The pedestal of a painting robot stands on four steel legs. This piece joins two of them along a long side, once below the deck and once near the floor, and a removable panel seals against it.

Datum: middle of the piece, x along it.

- The legs' inner faces are at x = ±300; the legs are 50 mm square tube, centred on the piece.
- The panel overlaps the piece by 18 mm. Its 4.5 mm holes lie at x = 0, ±125 and ±250, 11 mm from the middle toward the panel.
- Panel and squeezed foam are 3.5 mm thick together and should lie behind the legs' outer faces.
- Worst load: 4 kN down at mid-length, from the deck.
- The pedestal is kept under slight air pressure in a solvent booth.
- 480 a year.

The piece is a beam between two legs and also a sealing face, so I take square tube in S235, sawn to 600 mm and welded at both ends. A 40 mm tube on the centre of a 50 mm leg lies 5 mm back, which leaves room for the 3.5 mm of panel and foam.

Taken as simply supported, 4 kN at mid-length gives 4000 × 600 / 4 = 600 N m. With its rounded corners and the middle hole, 40 × 40 × 4 has about 5700 mm³, so the stress is 105 MPa, under half the yield.

The 4 mm wall also holds nearly six turns of an M4 thread, so the panel needs no nuts. Five such threads stand 11 mm off the middle. That puts them in the centre of the panel's overlap and still on the flat of the tube. Turned end over end, the same piece serves above and below the panel.

The part in FreeCAD (millimetres):

```python
"""Long rail."""

import FreeCAD as App
import Part
from FreeCAD import Vector

PEDESTAL_W = 700
LEG, RAIL, TUBE_WALL, TUBE_R = 50, 40, 4, 6
LONG_RAIL = PEDESTAL_W - 2 * LEG
PANEL_SCREW_RISE = 11  # from a rail's middle toward its panel
PANEL_SCREW_X = (-250, -125, 0, 125, 250)
PANEL_SCREW_D = 4


def bar(length, w, h, r):
    """A bar along X, centred on the origin, with its long edges rounded."""
    box = Part.makeBox(length, w, h, Vector(-length / 2, -w / 2, -h / 2))
    long_edges = [e for e in box.Edges if abs(e.BoundBox.XLength - length) < 0.01]
    return box.makeFillet(r, long_edges)


def tube(length, w, h, wall, r):
    return bar(length, w, h, r).cut(bar(length, w - 2 * wall, h - 2 * wall, r - wall))


length = LONG_RAIL

holes = [
    Part.makeCylinder(PANEL_SCREW_D / 2, TUBE_WALL + 1, Vector(x, -RAIL / 2, PANEL_SCREW_RISE), Vector(0, 1, 0))
    for x in PANEL_SCREW_X
]

result = tube(length, RAIL, RAIL, TUBE_WALL, TUBE_R).cut(holes)
Part.show(result)
```
